- Takes the rubbing between a turning tape reel and the fixed steel spring that holds it down.
- Datum: the deck of the reel's hub, on the axis.
- On the deck stands a stud 1.8 mm across and 1.8 mm high; its moulding gate may leave up to 0.7 mm more.
- A flange with a 3.8 mm hole covers the deck from 1.0 to 1.9 mm up, and is fitted after this piece.
- The spring's flat face bears at 3.4 mm, with 1.9 N at rest and 3.8 N at full lift.
- Runs dry and must shed no dust onto the tape.
- Two per cassette, 20 million a year.

Dry rubbing on steel under a few newtons suits acetal, moulded in a two-plate tool.

The shank is 3.6 mm across, so it passes the flange's hole with 0.1 mm all round. Its top is domed with a 1.5 mm edge radius, which keeps the contact close to the axis, where the rubbing speed is lowest.

A collar 5.6 mm across and 0.8 mm high lies under the flange with 0.2 mm to spare. It traps the button without glue or a weld.

The 2 mm bore is 2.5 mm deep, which clears the stud and whatever its gate leaves. Its roof is rounded at the edge and leaves 0.9 mm of acetal under the spring.

The part in CadQuery (millimetres):

```python
"""Wear button."""

import cadquery as cq

PLAY, FIT = 0.3, 0.1  # room for what moves, and for what is only located
VESTIGE_H = 0.7
HUB_DECK = 17.7
STUD_D = 1.8
STUD_TOP = 19.5
BUTTON_D, BUTTON_COLLAR, BUTTON_COLLAR_H, BUTTON_TOP = 3.6, 5.6, 0.8, 21.1

button = (
    cq.Workplane("XY")
    .circle(BUTTON_D / 2)
    .extrude(BUTTON_TOP - HUB_DECK)
    .faces(">Z")
    .edges()
    .fillet(BUTTON_D / 2 - PLAY)
)
collar = cq.Workplane("XY").circle(BUTTON_COLLAR / 2).extrude(BUTTON_COLLAR_H)
bore = (
    cq.Workplane("XY")
    .circle(STUD_D / 2 + FIT)
    .extrude(STUD_TOP + VESTIGE_H - HUB_DECK)  # its domed roof clears the gate on the hub's stud
    .faces(">Z")
    .edges()
    .fillet(2 * PLAY)
)

result = button.union(collar).cut(bore)
```
